The board is the surface on which a tomato is pushed through fixed blades. Datum: rear end x = 0, forward positive, centreline y = 0, underside z = 0; mm. Make 8,000 a year.

- Base: six raised pads below. M5 screws rise 6.5 into the board at x = 31 and 260, y = ±37, and x = 149, y = ±25. The pads at x = 31 and 260 have slots for them, 5.5 wide and 8.5 long in x, so that the board can grow when it is warm.
- Saddle: aluminium, slides on the top at z = 11. Its sides are 96.7 apart. Lips reach 4.5 inward from them, at z = 4.7 to 8.2, and must hold it down.
- Bumpers: one each side at x = 278.1, entering from below up to z = 8.1. Each has a 12.2 round bead at y = ±32 and an 8.2 wide bar running outward. They stop the saddle with its front end at x = 274.
- Rear end: M5 thumb screws at y = ±36, z = 5.5, reaching 13 in. They are undone at every wash.

Slices come to rest up to x = 330. Food, juice, water at 60 °C.

White HDPE suits food and lets aluminium slide on it. It is milled from 12 mm sheet to 11 mm, since a moulding this thick would sink.

At 96 mm wide, the board leaves the saddle 0.7 mm of side play for growth in hot water. The side grooves are 4.5 mm high and 5 mm deep, with 2.5 mm of board above them to hold the lips down. They run out in the bumpers' keyholes, so the cutter needs no other end.

The keyholes, a 12 mm hole with an 8 mm slot to the edge, are cut from below. A bead cannot pull out through its slot, and the top stays closed over it.

Screw threads would wear in HDPE, so every screw gets a 6.4 mm hole for a metal heat-set insert. Those below are 8.5 mm deep and leave 2.5 mm under the food.

The board is 365 mm long, 35 mm beyond the farthest slice.

The model, in CadQuery:

```python
"""Board, drawn where it lies in the slicer: forward is -x here, the brief's x is 157 - x, and its z is z - 74.5."""

import cadquery as cq

DECK_Z = 71
PADS = [(x, s * y) for x, y in ((-103, 37), (8, 25), (126, 37)) for s in (-1, 1)]
BOARD_X, BOARD_W, BOARD_Z, BOARD_TOP = (-208, 157), 96, 74.5, 85.5
GROOVE_Z, GROOVE_W, GROOVE_DEEP = 78.5, 4.5, 5
STOP_Z = 80
THUMB_Y = 36
GUIDE_X = (-105, -13)
FORWARD = -12
BUMPER_T = 8
BUMPER_TIGHT = 0.1
BEAD_D = 12
BEAD_Y = 32
BUMPER_X = GUIDE_X[0] + FORWARD - BUMPER_T / 2 - BUMPER_TIGHT
GROOVE_END, RUN_OUT_R = BUMPER_X + 6.5, 12.5  # the grooves run out in the bumpers' keyholes, whose front walls stay whole
INSERT_PILOT = 6.4
INSERT_HOLE = 8.5
THUMB_HOLE = 15
INSERT_HEAD_D, INSERT_HEAD_H = 8.7, 1.3  # under the board their heads bridge the base's slots


def keyholes(length):
    """The bumpers' pockets: a round bead, and a bar out to each side."""
    height = GROOVE_Z + GROOVE_W - DECK_Z
    return (
        cq.Workplane("XY", origin=(BUMPER_X, 0, DECK_Z))
        .pushPoints([(0, s * BEAD_Y) for s in (-1, 1)])
        .circle(BEAD_D / 2)
        .extrude(height)
        .pushPoints([(0, s * (BEAD_Y + length / 2)) for s in (-1, 1)])
        .rect(BUMPER_T, length)
        .extrude(height)
    )


lane = BOARD_W / 2 - GROOVE_DEEP + RUN_OUT_R
grooves = (
    cq.Workplane("XY", origin=((GROOVE_END + BOARD_X[1]) / 2, 0, GROOVE_Z))
    .pushPoints([(0, -lane), (0, lane)])
    .slot2D(BOARD_X[1] - GROOVE_END + 2 * RUN_OUT_R, 2 * RUN_OUT_R)
    .extrude(GROOVE_W)
)

board = (
    cq.Workplane("XY", origin=(sum(BOARD_X) / 2, 0, BOARD_Z))
    .rect(BOARD_X[1] - BOARD_X[0], BOARD_W)
    .extrude(BOARD_TOP - BOARD_Z)
    .edges("|Z")
    .fillet(1)
    .cut(grooves)
    .cut(keyholes(BOARD_W / 2))
)
board = (
    board.faces("<Z")
    .workplane(origin=(0, 0, BOARD_Z))
    .pushPoints(PADS)
    .cboreHole(INSERT_PILOT, INSERT_HEAD_D + 0.1, INSERT_HEAD_H, INSERT_HOLE)
)
board = (
    board.faces(">X")
    .workplane(origin=(BOARD_X[1], 0, STOP_Z))
    .pushPoints([(-THUMB_Y, 0), (THUMB_Y, 0)])
    .hole(INSERT_PILOT, THUMB_HOLE)
)

result = board
```
